A towed survey vehicle hangs from a bridle that hinges above its wing. Your bracket carries the starboard end of that hinge, in sea water. Up to 600 N pulls on it, in the worst case straight up.

Datum: the wing's tilt axis on the centreline, x aft, y starboard, z square to the wing.

- Wing top at z 23, with M6 bolts at x −27, 15, 57, y 90.
- An earthing bolt with a 14.2 mm flange at x 36, y 90 must bear on the wing itself.
- Hinge axis at x 24, z 62. Its plastic bush needs a 20 mm seat and has its flange on your outer face, at y 121.
- A tie rod to the port side, M6, at x −41, z 69.
- The bridle's 8 mm cross rod, 92 mm from the hinge, must land on you with the bridle 12° above the wing, pointing forward.
- A 10 mm stop pin at x 49.4, z 73.8 ends the swing aft.

We build five vehicles a year.

One fold does it: a flange on the wing and an upright for the hinge. I use 5 mm 316, laser-cut and folded, because it takes the welded stop pin and lives in sea water without a coating.

The hinge pulls about 29 mm outboard of the bolt row. After the bolt holes and the earthing bolt's notch, 100 mm of the 140 mm flange is left. The stress there is 600 × 29 / 417 mm³ = 42 MPa, against a yield of 205.

The notch is 20 mm wide and open to the flange's inner edge, so the earthing bolt stands on the wing.

The upright's front top corner is cut at 45°. The cross rod comes down on that slope at 12°, so no separate stop is needed forward.

The 20 mm bush seat and the 10.1 mm pin hole are made after folding, so the fold's tolerance doesn't shift the hinge.

The part in OpenSCAD (millimetres):

```openscad
// Starboard hinge bracket.

$fn = 96;

CLEAR_M6 = 6.6;
BOND_WINDOW_D = 20;
STRUT_T = 10;
STRUT_Y = 111;
WING_T = 5;
WING_UNDER = 18;
WING_TRAIL = 180;
WING_BOND_X = 36;
WING_BOLT_X = [-27, 15, 57];
WING_BOLT_Y = 90;
FLANGE_Y = 78;
WING_TOP = WING_UNDER + WING_T;
BRACKET_T = 5;
BRACKET_SIDE = [[-68, WING_TOP], [72, WING_TOP], [72, 65], [55, 82], [-50, 92], [-68, 74]];
BRACKET_Y = STRUT_Y + STRUT_T;
HINGE = [24, 62];
TIE = [-41, 69];
BRIDLE_SWING = 100;
BUSH_D = 20;
BUSH_FLANGE_T = 4;
END_PLAY = 0.5;
ARM_W = 28;
ARM_Y = BRACKET_Y + BUSH_FLANGE_T + END_PLAY;
CROSS_X = 92;
CROSS_D = 8;
STOP_R = 28;
STOP_D = 10;
STOP_HOLE = 10.1;
eps = 0.01;

function polar(length, angle) = length * [cos(angle), sin(angle)];

CORNER_REACH = (HINGE[0] - BRACKET_SIDE[5][0] + BRACKET_SIDE[5][1] - HINGE[1]) / sqrt(2);
BRIDLE_LOWEST = asin((CORNER_REACH + CROSS_D / 2) / CROSS_X) - 45;
STOP = HINGE + polar(STOP_R, 180 - BRIDLE_LOWEST - BRIDLE_SWING - asin((ARM_W + STOP_D) / 2 / STOP_R));

// The section of the bent sheet, in YZ: flange, bend and upright.
module band(thickness, upright) {
    centre = [BRACKET_Y - 2 * thickness, WING_TOP + 2 * thickness];
    top = centre[1] + upright;
    steps = $fn / 4;
    polygon(concat(
        [[FLANGE_Y, WING_TOP]],
        [for (i = [0 : steps]) centre + polar(2 * thickness, -90 + 90 * i / steps)],
        [[BRACKET_Y, top], [BRACKET_Y - thickness, top]],
        [for (i = [0 : steps]) centre + polar(thickness, -90 * i / steps)],
        [[FLANGE_Y, WING_TOP + thickness]]
    ));
}

// The outline of the bracket's upright, in XZ, with the corners off its flange rounded.
// It runs on below the flange, which keeps the corners there square.
module side_view(points, radius) {
    offset(r = radius) offset(delta = -radius)
        polygon([for (p = points) p[1] == WING_TOP ? p - [0, 2 * radius] : p]);
}

// A hole through the upright, at a point in XZ.
module upright_bore(at, d) {
    translate([at[0], BRACKET_Y + eps, at[1]])
        rotate([90, 0, 0])
            cylinder(d = d, h = BRACKET_T + 2 * eps);
}

difference() {
    intersection() {
        rotate([90, 0, 90])
            linear_extrude(2 * WING_TRAIL, center = true)
                band(BRACKET_T, 70);
        translate([0, ARM_Y, 0])
            rotate([90, 0, 0])
                linear_extrude(ARM_Y)
                    side_view(BRACKET_SIDE, 3);
    }

    upright_bore(HINGE, BUSH_D);
    upright_bore(STOP, STOP_HOLE);
    upright_bore(TIE, CLEAR_M6);

    for (x = WING_BOLT_X)
        translate([x, WING_BOLT_Y, WING_TOP - eps])
            cylinder(d = CLEAR_M6, h = BRACKET_T + 2 * eps);

    // the bond bolt's head bears on the wing
    translate([WING_BOND_X, FLANGE_Y, WING_TOP - eps])
        linear_extrude(BRACKET_T + 2 * eps)
            hull()
                for (side = [-1, 1])
                    translate([0, side * (WING_BOLT_Y - FLANGE_Y)])
                        circle(d = BOND_WINDOW_D);
}
```
